- The only thing on a wafer dryer's rotor that wafers may touch. It covers a fixed steel rod and is renewed when grooved.
- Datum: the rod's foot, on the drive-end dish.
- Rod: 6 mm, with an 8 mm collar up to 1.5 mm above the dish. It is straight to 136.5 mm, then bends through 90° at 18 mm radius. A block faces the head 34 mm out from the foot's axis.
- Wafer edges rest 5.6 mm from the rod's axis, between 19 and 134 mm above the dish. Leave at least 1 mm to them at rest.
- Goes on over the bent head, by hand.
- Deionised water and nitrogen, 20 to 60 °C; no particles, no trapped water.
- 400 a year.

PFA is clean in deionised water, soft against a wafer's edge and easy at 60 °C. Extruded tube, 8 mm outside with a 0.8 mm wall, leaves 1.6 mm to the wafers at rest. The 6.4 mm bore is 0.4 mm loose on the rod, so the warmed tube can be pushed over the head and round the 18 mm bend.

It starts on the collar, which is as wide as the tube and holds it. It covers the whole straight part, and so every wafer, then follows the bend and stops 1 mm short of the block.

That gap is needed. The sleeve is about 178 mm long, and PFA outgrows steel by roughly 0.0001 per °C, so 40 °C of warming takes up 0.7 mm. The gap also lets the spin throw water out of the bore.

The tube is only cut square to length; the rod gives it its shape.

CAD program (FreeCAD, mm):

```python
"""Sleeve."""

import math

import FreeCAD as App
import Part
from FreeCAD import Vector

CAGE_H = 159  # from the dish to the ring at the rotor's other end
BLOCK_AT = 99  # from the rotor's spin axis to a block's front face
ROD_BEND_R = 18
ROD_DROP = 4.5  # from the ring to the axis of a rod's head
ROD_H = CAGE_H - ROD_DROP
RETAIN_R = 65  # from the spin axis to the foot's axis
RETAIN_REACH = BLOCK_AT - RETAIN_R
COLLAR_H = 1.5
SLEEVE_D, SLEEVE_WALL = 8, 0.8  # 0.4 loose on its rod
SLEEVE_GAP = 1  # to the block, where it grows when warm and the spin drains it


def rod_path(start, reach):
    bend_start = Vector(0, 0, ROD_H - ROD_BEND_R)
    bend_end = Vector(ROD_BEND_R, 0, ROD_H)
    k = ROD_BEND_R * math.sqrt(0.5)
    bend_mid = Vector(ROD_BEND_R - k, 0, ROD_H - ROD_BEND_R + k)
    return Part.Wire([
        Part.LineSegment(Vector(0, 0, start), bend_start).toShape(),
        Part.Arc(bend_start, bend_mid, bend_end).toShape(),
        Part.LineSegment(bend_end, Vector(reach, 0, ROD_H)).toShape(),
    ])


def sweep_circle(path, radius):
    profile = Part.Wire([Part.makeCircle(radius, Vector(0, 0, COLLAR_H))])
    return path.makePipeShell([profile], True, False)


path = rod_path(COLLAR_H, RETAIN_REACH - SLEEVE_GAP)
outer = sweep_circle(path, SLEEVE_D / 2)
inner = sweep_circle(path, SLEEVE_D / 2 - SLEEVE_WALL)
sleeve = outer.cut(inner)

result = sleeve
Part.show(result)
```
